Design the rear half of the conical cover round a kiosk robot's electronics bay. Staff open a hatch in it; technicians take the whole half off, a little down and then backward. Datum: robot axis and floor; y points back.

- Front half: meets it at y 0. Common outer radius 279.5 at z 255, 236 at z 420, 207 at z 570.
- Waist ring above: lower edge at z 571.5, bore radius 191.5. It must locate the cover's top.
- Floor plate inside: radius 273, z 256 to 259.
- Two brackets: M4 threads facing back at x ±249, y 40, z 294.
- Hatch: 4 mm thick, flush, in an outline 432 wide at z 313 and 326 at z 523, corner radius 18, with a gap of 0.7 mm at the top and sides and 2.2 mm below. Two hooks, 16 wide, at x ±60 reach 7 mm up behind its top edge. A cam lock at x 0, z 343 turns its cam downward, with the cam's bearing face at y 233.8.
- Indoors, visible, knocked by feet and trolleys. 500 a year.

This is a large visible shell with a ledge, screw wells and lock ribs, needed 500 times a year, so I mould it in ABS and paint it. The wall is 4 mm. Parting the cone at y 0 lets the half leave a two-part mould straight along y, and every detail is drawn that way.

The hatch lies in a pocket 4.2 mm deep. Its rim is a ledge 7 mm wide and 2.5 mm thick, and the wall is thickened inward there to make room for it. Two pockets take the hooks, and two pads at the lower edge carry the hatch. Two ribs beside the middle end at y 233.9, where the cam pulls against them. A shallow notch below the hatch gives fingers a hold. It is 1.8 mm deep and would leave only 2.2 mm of a plain wall, so the wall is thickened inward by 1.8 mm behind the notch and for 4 mm round it, which keeps the notch's edges thick too. The two ribs stand there. They are 1.8 mm thick at their ends, which makes 2.3 mm at the root; ends of 2.5 mm would make 3 mm, and leave sink marks in the painted face.

At the top a tongue of radius 191 stands up into the waist ring, so the upper edge needs no screws. It reaches 5.5 mm into the ring, and the half has to be eased down by that much before it is drawn back. The wall leans inward, and at its full 4 mm it would meet the edge of the floor plate after 4.3 mm, and overlap it by 0.35 mm at 5.5 mm. So the inside of the wall is cut back by 1 mm from the lower edge up to z 267; that leaves 3 mm of wall there and 0.65 mm of room. Above that the cut runs out at 45 degrees, so that it leaves the mould as the cone does. Below, two sunk wells lead to the brackets. Their 5.5 mm holes leave 1.5 mm over an M4 screw for shrinkage scatter.

The model, in FreeCAD:

```python
"""Skirt rear."""

import math
import FreeCAD as App
import Part
from FreeCAD import Vector

Y = Vector(0, 1, 0)
Z = Vector(0, 0, 1)
SIDES = (-1, 1)
WALL = 4  # large mouldings
SEAM = 0.3  # between two covers
FLOAT = {3: 4.5, 3.5: 5, 4: 5.5}  # where a large moulding meets steel: room for 0.15% of scatter in its shrinkage
DRAFT = 0.6
SKIRT_LOW, SKIRT_TOP, TONGUE_R = 255, 570, 191
SKIRT_ROWS = [(SKIRT_LOW, 279.5), (420, 236), (SKIRT_TOP, 207)]  # z, radius
SKIRT_SCREW_Z, SKIRT_SCREWS = 294, {-1: (225, -110), 1: (249, 40)}  # x, y in front and behind
HATCH_LOW, HATCH_TOP, HATCH_HALF_LOW, HATCH_HALF_TOP = 313, 523, 216, 163
HATCH_LOCK_Y = 250
HATCH_TAB_X = 60
HATCH_PAD_X = 120
HATCH_GAP = 0.7
HATCH_SILL = 1.5
HATCH_HOOK = 7
LOCK_GRIP = 16.2


def tan(degrees):
    return math.tan(math.radians(degrees))


def through(rows, z, column=1):
    """One column of the rows at height z, on the smooth curve through them."""
    return sum(row[column] * math.prod((z - other[0]) / (row[0] - other[0]) for other in rows if other is not row) for row in rows)


def both(points):
    """The points and their mirror images in x."""
    return [(s * p[0], *p[1:]) for s in SIDES for p in points]


def block(x0, x1, y0, y1, z0, z1):
    return Part.makeBox(abs(x1 - x0), abs(y1 - y0), abs(z1 - z0), Vector(min(x0, x1), min(y0, y1), min(z0, z1)))


def peg(at, way, d, length, draft=0):
    """A round peg, d across at its start, that widens by the draft."""
    if draft:
        return Part.makeCone(d / 2, d / 2 + length * tan(draft), length, Vector(*at), way)
    return Part.makeCylinder(d / 2, length, Vector(*at), way)


def rounded(points, r):
    """A closed wire along a convex polygon, its corners rounded."""
    corners = []
    for i, p in enumerate(points):
        a = (points[i - 1] - p).normalize()
        b = (points[(i + 1) % len(points)] - p).normalize()
        half = a.getAngle(b) / 2
        inward = (a + b).normalize()
        reach = r / math.tan(half)
        corners.append((p + a * reach, p + inward * (r / math.sin(half) - r), p + b * reach))
    edges = []
    for i, (start, middle, end) in enumerate(corners):
        edges.append(Part.Arc(start, middle, end).toShape())
        edges.append(Part.LineSegment(end, corners[(i + 1) % len(corners)][0]).toShape())
    return Part.Wire(edges)


def slab(x, z, w, h, r, y0, y1, draft=0):
    """A rounded rectangle at y0, drawn along y to y1; it widens by the draft."""
    def outline(y, g):
        a, b = w / 2 + g, h / 2 + g
        return rounded([Vector(x - a, y, z - b), Vector(x + a, y, z - b), Vector(x + a, y, z + b), Vector(x - a, y, z + b)], r + g)

    if draft:
        return Part.makeLoft([outline(y0, 0), outline(y1, abs(y1 - y0) * tan(draft))], True, True)
    return Part.Face(outline(y0, 0)).extrude(Vector(0, y1 - y0, 0))


def prism(points, way, r=0):
    """A polygon with rounded corners, drawn out along way."""
    wire = rounded(points, r) if r else Part.makePolygon(points + points[:1])
    return Part.Face(wire).extrude(way)


def bores(points, way, d, length):
    return [peg(p, way, d, length) for p in points]


def half_space(side):
    return block(-400, 400, side * SEAM / 2, side * 400, 0, 1600)


def skirt_body(w=0):
    """The skirt's outer form with the tongue that the waist ring holds, or what lies w under it."""
    low, ridge, top = SKIRT_LOW - w, SKIRT_TOP + 1 - w, SKIRT_TOP + 7
    arc = [Vector(through(SKIRT_ROWS, z) - w, 0, z) for z in (low, 420, top)]
    eaves = ridge - 300 * tan(DRAFT)
    sides = Part.makePolygon([arc[2], Vector(0, 0, top), Vector(0, 0, low), arc[0]])
    profile = Part.Wire([Part.Arc(*arc).toShape()] + sides.Edges)
    body = Part.Face(profile).revolve(Vector(0, 0, 0), Z, 360)
    roof = [(-300, eaves), (0, ridge), (300, eaves), (300, 600), (-300, 600)]
    body = body.cut(prism([Vector(-300, y, z) for y, z in roof], Vector(600, 0, 0)))
    return body.fuse(peg((0, 0, 550), Z, 2 * (TONGUE_R - w), top + w - 550))


def screw_well(x, y, z, d, w=0):
    """The room for a sunk screw whose well stands on y, grown by w."""
    return peg((x, y + 3 - w, z), Y, d - 2 + 2 * w, 130, 1)


def hatch_prism(grow, sill=0):
    """The hatch's outline, grown a little, with its lower edge raised by sill; it widens outward by the draft."""
    outlines = []
    for y in (100, 300):
        g = grow + (y - 200) * tan(DRAFT)
        low, top = HATCH_LOW + sill - g, HATCH_TOP + g
        half_low, half_top = [
            HATCH_HALF_LOW + g + (HATCH_HALF_TOP - HATCH_HALF_LOW) * (z - HATCH_LOW) / (HATCH_TOP - HATCH_LOW)
            for z in (low, top)
        ]
        points = [(-half_low, low), (half_low, low), (half_top, top), (-half_top, top)]
        outlines.append(rounded([Vector(x, y, z) for x, z in points], 18 + g))
    return Part.makeLoft(outlines, True, True)


def hatch_tabs(grow=0):
    return [slab(s * HATCH_TAB_X, HATCH_TOP, 16 + 2 * grow, 2 * (HATCH_HOOK + 2 + grow), 1, 150, 260) for s in SIDES]


def finger_notch(grow=0):
    """The notch's outline, grown on all sides."""
    low, top = 70 + 1.7 * grow, 59 + 0.6 * grow  # half widths; the sides lean
    points = [(-low, 299 - grow), (low, 299 - grow), (top, HATCH_LOW + 6 + grow), (-top, HATCH_LOW + 6 + grow)]
    return prism([Vector(x, 330, z) for x, z in points], Vector(0, -130, 0), 2 + grow)


wells = both([(*SKIRT_SCREWS[1], SKIRT_SCREW_Z, 17)])
keeper = HATCH_LOCK_Y - LOCK_GRIP + 0.1
pads = [slab(s * HATCH_PAD_X, HATCH_LOW, 16, 8, 1, 150, 300).cut(hatch_prism(0.1 - HATCH_GAP, HATCH_SILL)) for s in SIDES]  # the hatch stands on them

hollow = skirt_body(WALL)
hollow = hollow.cut(hatch_prism(2.6).cut(skirt_body(6.7)).cut(hatch_tabs(3)))
hollow = hollow.cut(finger_notch(WALL).cut(skirt_body(WALL + 1.8)))
hollow = hollow.cut([screw_well(*p, 3) for p in wells])

skirt = skirt_body().cut(hollow)
skirt = skirt.cut(skirt_body(WALL - 1).common(peg((0, 0, SKIRT_LOW - 5), Z, 580, 20, -45)))  # room to ease the half down past the floor plate
skirt = skirt.common(half_space(1))
ribs = [slab(s * 4, HATCH_LOW - 2.5, 1.8, 9, 0.5, keeper, 270, 0.6).common(skirt_body(3)) for s in SIDES]  # the lock's cam bears on these ribs
skirt = skirt.fuse(ribs)
skirt = skirt.cut(hatch_prism(0).cut(pads).cut(skirt_body(4.2).cut(hatch_tabs(2))))
skirt = skirt.cut(hatch_prism(-7))
skirt = skirt.cut(finger_notch().cut(skirt_body(1.8)))
skirt = skirt.cut([screw_well(*p) for p in wells])
skirt = skirt.cut(bores([p[:3] for p in wells], Y, FLOAT[4], 5))

result = skirt.removeSplitter()
Part.show(result)
```
